The ladder must not slip on wet tiles or mark a floor. Design the sole under its right foot; 60,000 a year.

Datum: the point where the leg's centreline meets the floor. The leg flares 10 degrees outward and leans 16 degrees fore and aft, its top away from the climber. The plastic foot above ends in a rim parallel to the floor, 7 mm up and 37 × 87 mm outside. Inside the rim is a pocket of 32 × 82 mm that narrows slightly upward. Further in, square to the leg, is a 3 mm deck, its underside 27 mm up the leg. It has two 5.3 mm holes, 14 mm before and behind the centre. Rim, pocket and holes are centred 0.75 mm outward of the leg's centreline. Above the deck 60 mm is free, and open to the hand while the sole is being fitted.

One sole may carry 1,500 N. It must stay on when the ladder is dragged, and go on without glue or tools.

Grip and floor-friendliness call for an elastomer, so the sole is moulded in black TPE.

The tread matches the foot's 37 × 87 mm rim at its top, and narrows to 36 × 86 mm on the floor. Eight V-grooves, 1.7 mm deep at 9 mm pitch, run across it to give water somewhere to go. What remains is about 2,090 mm², but it doesn't share the load evenly: the foot bears on the sole only through its 2.5 mm rim, about 575 mm², so 1,500 N presses there with 2.6 MPa. The tread's edge squashes first, and the hollow middle carries little. Whether the edge stands this is still to be tried, with 1,500 N on one foot on wet tiles. If it rolls out from under the rim, the foot needs ribs that reach down into the sole's hollow and load the middle too.

Two features hold it. A ring on top, 0.2 mm a side larger than the pocket, takes the sideways drag. Two pegs take the pull: each has a 6.6 mm head that squeezes through the 5.3 mm hole and springs out above the deck, with a 5 mm neck in the hole. An 18 mm tail on each head lets the fitter pull it through by hand.

The pegs follow the leg while the tread lies level, so the sole is handed. Inside the ring it is hollowed to a 5 mm floor, which saves material.

The part in CadQuery (millimetres):

```python
"""Right sole.

The origin is where the leg's centreline meets the floor; z runs up the leg, x outward and y away from the climber.
"""

import math

import cadquery as cq

STANDING = 32
LEAN = STANDING / 2
RUN = 0.3
BAND_H = 1.5
FLARE = 10
SOLE_T = 7
SOLE_W = 37
SOLE_L = 87
FOOT_SEAT = 30
SEAT_T = 3
PEG_D, PEG_HEAD, PEG_Y, PEG_TAIL = 5, 6.6, 14, 18  # the sole's pegs are pulled through the deck by their tails

SOCKET_X = BAND_H / 2
PEGS = [(SOCKET_X, s * PEG_Y) for s in (1, -1)]


def floor(height):
    """A plane parallel to the floor, in the frame of the right leg's floor point."""
    lean, flare = math.radians(LEAN), math.radians(FLARE)
    up = cq.Vector(math.cos(lean) * math.sin(flare), -math.sin(lean), math.cos(lean) * math.cos(flare))
    return cq.Plane(
        origin=(SOCKET_X, 0, (height - up.x * SOCKET_X) / up.z),
        xDir=cq.Vector(0, up.z, -up.y).cross(up),
        normal=up,
    )


def pad(rows, r):
    """A loft through level sections: height, width, length."""
    sections = [
        cq.Sketch().rect(w, l).vertices().fillet(r).moved(cq.Location(floor(height)))
        for height, w, l in rows
    ]
    return cq.Workplane("XY").placeSketch(*sections).loft(ruled=True)


sole = (
    pad([(0, SOLE_W - 1, SOLE_L - 1), (SOLE_T, SOLE_W, SOLE_L)], 6)
    .union(pad([(SOLE_T, SOLE_W - 4.6, SOLE_L - 4.6), (SOLE_T + 5, SOLE_W - 4.9, SOLE_L - 4.9)], 3.5))
    .cut(pad([(SOLE_T - 2, SOLE_W - 12, SOLE_L - 12), (SOLE_T + 6, SOLE_W - 11, SOLE_L - 11)], 2))
)

peg = (
    cq.Workplane("XZ")
    .polyline([
        (0, 0),
        (PEG_HEAD / 2 + RUN, 0),
        (PEG_HEAD / 2, FOOT_SEAT - SEAT_T - RUN),
        (PEG_D / 2, FOOT_SEAT - SEAT_T - RUN),
        (PEG_D / 2, FOOT_SEAT),
        (PEG_HEAD / 2, FOOT_SEAT),
        (PEG_D / 3, FOOT_SEAT + PEG_D),
        (PEG_D / 4, FOOT_SEAT + PEG_D + PEG_TAIL),
        (0, FOOT_SEAT + PEG_D + PEG_TAIL),
    ])
    .close()
    .revolve(360, (0, 0, 0), (0, 1, 0))
)
# the pegs start inside the sole, level with the floor
above = cq.Workplane(floor(SOLE_T - 3)).rect(200, 200).extrude(100)
for x, y in PEGS:
    sole = sole.union(peg.translate((x, y, 0)).intersect(above))

# grooves across the tread
ground = floor(0)
grooves = (
    cq.Workplane(cq.Plane(origin=ground.origin, xDir=ground.yDir, normal=ground.xDir))
    .rarray(9, 1, 8, 1)
    .polygon(4, 2.4 * math.sqrt(2))
    .extrude(SOLE_W, both=True)
)

result = sole.cut(grooves)
```
